Design the rear end of a pulling cylinder that balances a robot arm. It swings on a 40 mm pin, through a bush 44 mm outside and 50 mm long, between cheeks 52 mm apart. Measured forward from the pin axis, the 80 mm barrel starts at 48 mm, with an M68 × 2 internal thread running to 72 mm. The piston's face stops at 66 mm, but its nut, 41 mm across, reaches back to 52 mm. This side of the piston holds air, which must breathe through an M5 filter on the outside. The pull is 52 kN at 250 bar. Sixty a year.

One piece of C45 can be eye, plug and stop, so I turn it from 80 mm bar, thread its front M68 × 2 over 14 mm and mill two flats to leave a 50 mm eye. That gives 1 mm of play at each cheek.

The weakest section is beside the 44 mm bush seat. The flats cut into the round bar there and leave about 1,520 mm², so 52 kN gives 34 MPa. The thread relief is 65 mm across. A 45 mm pocket, 15 mm deep, takes the piston nut with 1 mm to spare at its end. The ring left between relief and pocket has 1,730 mm², or 30 MPa.

The air leaves by a 4 mm hole drilled from the front face, outside the pocket. An M5 port from the side meets it 36 mm ahead of the pin. The finished eye is blackened.

The part in CadQuery (millimetres):

```python
"""Rear eye."""

import math
import cadquery as cq

BARREL_D, BARREL_START = 80, 48
THREAD_D, THREAD_LENGTH = 68, 18
POCKET_D, POCKET_DEPTH = 45, 15
EYE_D, EYE_W, EYE_BUSH = 80, 50, 44
EDGE = 1

BARREL_FLOOR = BARREL_START + THREAD_LENGTH
REAR_EYE_FLATS = BARREL_START - 1
BREATHER_Z = BARREL_FLOOR - 30
RELIEF_D, RELIEF_END = THREAD_D - 3, BARREL_START + 4


def drill_point(d):
    """The length of the cone that a drill leaves."""
    return d / 2 / math.tan(math.radians(59))


# A turned contour with a lead-in on every outer corner
body = (
    cq.Workplane("XZ")
    .polyline([
        (0, -EYE_D / 2),
        (BARREL_D / 2 - EDGE, -EYE_D / 2),
        (BARREL_D / 2, -EYE_D / 2 + EDGE),
        (BARREL_D / 2, BARREL_START - EDGE),
        (BARREL_D / 2 - EDGE, BARREL_START),
        (RELIEF_D / 2, BARREL_START),
        (RELIEF_D / 2, RELIEF_END),
        (THREAD_D / 2, RELIEF_END),
        (THREAD_D / 2, BARREL_FLOOR - EDGE),
        (THREAD_D / 2 - EDGE, BARREL_FLOOR),
        (0, BARREL_FLOOR),
    ])
    .close()
    .revolve(360, (0, 0, 0), (0, 1, 0))
)

flat_depth = BARREL_D - EYE_W / 2
flat_y = (BARREL_D + EYE_W / 2) / 2
flats = (
    cq.Workplane("XY", origin=(0, 0, REAR_EYE_FLATS))
    .pushPoints([(0, -flat_y), (0, flat_y)])
    .rect(2 * BARREL_D, flat_depth)
    .extrude(-(REAR_EYE_FLATS + EYE_D))
)

bush = cq.Workplane("XZ").circle(EYE_BUSH / 2).extrude(EYE_W, both=True)

pocket = (
    cq.Workplane("XY", origin=(0, 0, BARREL_FLOOR))
    .circle(POCKET_D / 2)
    .extrude(-POCKET_DEPTH)
)

# 4 mm air hole, 32 deep, down from the end face
air_hole = (
    cq.Workplane("XZ", origin=(28, 0, BARREL_FLOOR))
    .polyline([(0, 1), (2, 1), (2, -32), (0, -32 - drill_point(4))])
    .close()
    .revolve(360, (0, 0, 0), (0, 1, 0))
)

# Threads are plain, at their major diameter: M5, 7 deep, drilled 4.2 to 13
breather = (
    cq.Workplane("XZ", origin=(BARREL_D / 2, 0, BREATHER_Z))
    .polyline([
        (1, 0),
        (1, 2.5),
        (-7, 2.5),
        (-7, 2.1),
        (-13, 2.1),
        (-13 - drill_point(4.2), 0),
    ])
    .close()
    .revolve(360, (0, 0, 0), (1, 0, 0))
)

result = body.cut(flats).cut(bush).cut(pocket).cut(air_hole).cut(breather)
```
